- The fixed grinding ring of a hand coffee mill. Beans enter from above and are ground against a cone that turns clockwise, seen from above.
- Datum: the seat against which its top face is pressed; depths run downwards.
- Funnel above: 33 mm opening.
- Three lugs, 120° apart, hold it against turning. They reach in to 17.7 mm radius and 9.5 mm down, and are 2.94 mm wide at 7 mm depth, widening 0.6° a side upwards.
- Midway between them, three sprung catches press upwards at 7 mm depth. They hook in to 18.45 mm radius and leave 38.2 mm between them above that.
- Cone: 30° flanks from the axis, 40 fine teeth. At its highest, touching the ring, its 31 mm edge lies 14.7 mm deep. It can drop about 2 mm.
- The surrounding body ends at 9.9 mm with a 43 mm opening. Fingers must pull the ring out through it.
- Jam torque 4 N m; stones happen. Rinsed often. 100,000 a year.

Teeth that meet stones need to be hard without being brittle, so I choose 420 stainless, powder injection moulded, sintered and hardened. Moulding forms all the teeth at once, provided that they draw straight out, so the mould parts at the throat between the two sets.

Above the throat, twelve coarse teeth crack the beans. Below it, the bore flares at 25° from 26 to 30.2 mm across. The cone's flank is at 30°, so along it the gap closes towards the exit. Here there are 42 fine teeth. Against the cone's 40, only two pairs line up at once. Their grooves run out to 0.1 mm at the exit.

The ring is 38 mm across and 14 mm tall, so 4.1 mm stands out of the body as a finger grip. A 0.6 mm step at 7 mm depth gives the catches their hold. Three 3 mm grooves take the lugs with 0.06 mm of play and run the full height, so that the ring slides on from below.

CAD program (FreeCAD, mm):

```python
"""Outer burr. Coarse teeth down to the throat, fine teeth in the flare below it, and a groove for each lug. It stands out of the body, to be pulled for washing. Drawn upwards from its lower face at z = 0; the top face, which meets the seat, is at z = RING_H."""

import FreeCAD as App
import Part
from FreeCAD import Vector
from math import cos, radians, sin, tan

TAPER = 0.6
PLAY = 0.2
DRAFT = tan(radians(TAPER))
SEAT_R = 16.5
LUGS, LUG_W, LUG_IN = 3, 3, 17.7
RING_R, RING_H, RING_FLARE, THROAT_R, THROAT_Z, MOUTH_R = 19, 14, 25, 13, 4.5, 14.2
SHOULDER, SHOULDER_Z = 0.6, RING_H / 2  # the outer burr's step, under which the catches press
EXIT_R = THROAT_R + THROAT_Z * tan(radians(RING_FLARE))
RING_COARSE = 12, [(SEAT_R - 0.3, 0, RING_H), (THROAT_R + 1.4, -4, THROAT_Z)], (215, 121)
RING_FINE = 42, [(THROAT_R + 0.55, 0, THROAT_Z), (EXIT_R + 0.1, -6, 0)], (180, 112)

ORIGIN, UP = Vector(0, 0, 0), Vector(0, 0, 1)


def polar(r, angle, z=0):
    return Vector(r * cos(radians(angle)), r * sin(radians(angle)), z)


def gashes(count, root, flanks, reach):
    """The vees between a burr's teeth; each draws straight out of the mould."""
    points = [polar(*p) for p in root]
    vee = Part.makeLoft(
        [Part.makePolygon([p, *(p + polar(reach, a) for a in flanks), p]) for p in points],
        True,
        True,
    )
    return [vee.rotated(ORIGIN, UP, 360 * i / count) for i in range(count)]


grip = RING_R - SHOULDER
profile = [
    (EXIT_R, 0),
    (grip - SHOULDER_Z * DRAFT, 0),
    (grip, SHOULDER_Z - SHOULDER),
    (RING_R, SHOULDER_Z),
    (RING_R - SHOULDER_Z * DRAFT, RING_H),
    (MOUTH_R, RING_H),
    (THROAT_R, THROAT_Z),
]
# drawn on the -x side, so that the seam falls in a groove
points = [Vector(-r, 0, z) for r, z in profile]
ring = Part.Face(Part.makePolygon(points + points[:1])).revolve(ORIGIN, UP, 360)
outermost = [
    e for e in ring.Edges
    if isinstance(e.Curve, Part.Circle)
    and e.Curve.Radius > SEAT_R
    and round(e.Curve.Center.z, 6) in (0, RING_H)
]
ring = ring.makeFillet(0.4, outermost)
ring = ring.cut(gashes(*RING_COARSE, reach=7))
ring = ring.cut(gashes(*RING_FINE, reach=3))


def groove_section(z):
    """Outline of a groove at height z; narrowest at the shoulder, with rounded corners."""
    core = LUG_W - 2 * 0.6
    corner = Vector(LUG_IN - PLAY + LUG_W / 2 - core / 2, -core / 2, z)
    return Part.makePlane(core, core, corner).makeOffset2D(0.6 + abs(z - SHOULDER_Z) * DRAFT).Wires[0]


groove = Part.makeLoft([groove_section(z) for z in (0, SHOULDER_Z, RING_H)], True, True)
grooves = [groove.rotated(ORIGIN, UP, 180 + 360 * i / LUGS) for i in range(LUGS)]

result = ring.cut(grooves)
Part.show(result)
```
